One end of an air cannon's firing chamber, an aluminium tube of 100 mm bore and 4 mm wall, is closed for good by this part. It also takes four G1/4 fittings: an elbow that brings the air in, a pressure gauge, a relief valve and a pressure sensor. Each seals on a flat face under a 17 mm hexagon. While it is screwed in, the elbow sweeps a radius of 23 mm; the sensor is 20 mm across and the gauge sweeps 18.5 mm. Normal pressure is 5.5 bar, filled and emptied at every shot, and a fault can raise it to 8.3 bar. One a year.

A flat disc is enough at this pressure, and it gives all four fittings one sealing face. I turn it from 6061-T6, which welds to the tube: 99.8 mm across, to slip into the bore, and 8 mm thick.

The ports stand a quarter turn apart on a 26 mm radius, so neighbours are 36.8 mm apart. The elbow can then sweep round past the sensor with 3.5 mm to spare. Each port also keeps 17 mm from the rim, away from most of the weld's heat.

The weakest line runs across the disc through two ports. At 8.3 bar the bending there is 0.83 × 50³ / 3 = 34.6 N m, over a section 73.5 mm wide and 8 mm thick: 44 MPa, against roughly 100 MPa for welded 6061. The 8 mm also gives each port six turns of thread.

The part in CadQuery (millimetres):

```python
"""Inlet plug."""

import math
import cadquery as cq

CHAMBER_D = 108
CHAMBER_WALL = 4
PLUG_T = 8
PLUG_PORT_R, PLUG_PORTS = 26, dict(sensor=60, inlet=150, relief=240, gauge=330)  # by their angle from the x axis, which points along the barrel toward the muzzle when the disc is welded in
G14 = 13.16


def sin(degrees):
    return math.sin(math.radians(degrees))


def cos(degrees):
    return math.cos(math.radians(degrees))


def polar(radius, degrees):
    return radius * cos(degrees), radius * sin(degrees)


CHAMBER_BORE = CHAMBER_D - 2 * CHAMBER_WALL

plug = (
    cq.Workplane("XY")
    .circle((CHAMBER_BORE - 0.2) / 2)
    .extrude(PLUG_T)
    .faces("<Z").edges().chamfer(0.5)
    .faces(">Z").edges().chamfer(1)
    .faces(">Z").workplane()
    .pushPoints([polar(PLUG_PORT_R, angle) for angle in PLUG_PORTS.values()])
    .hole(G14)  # G1/4
)

result = plug
```
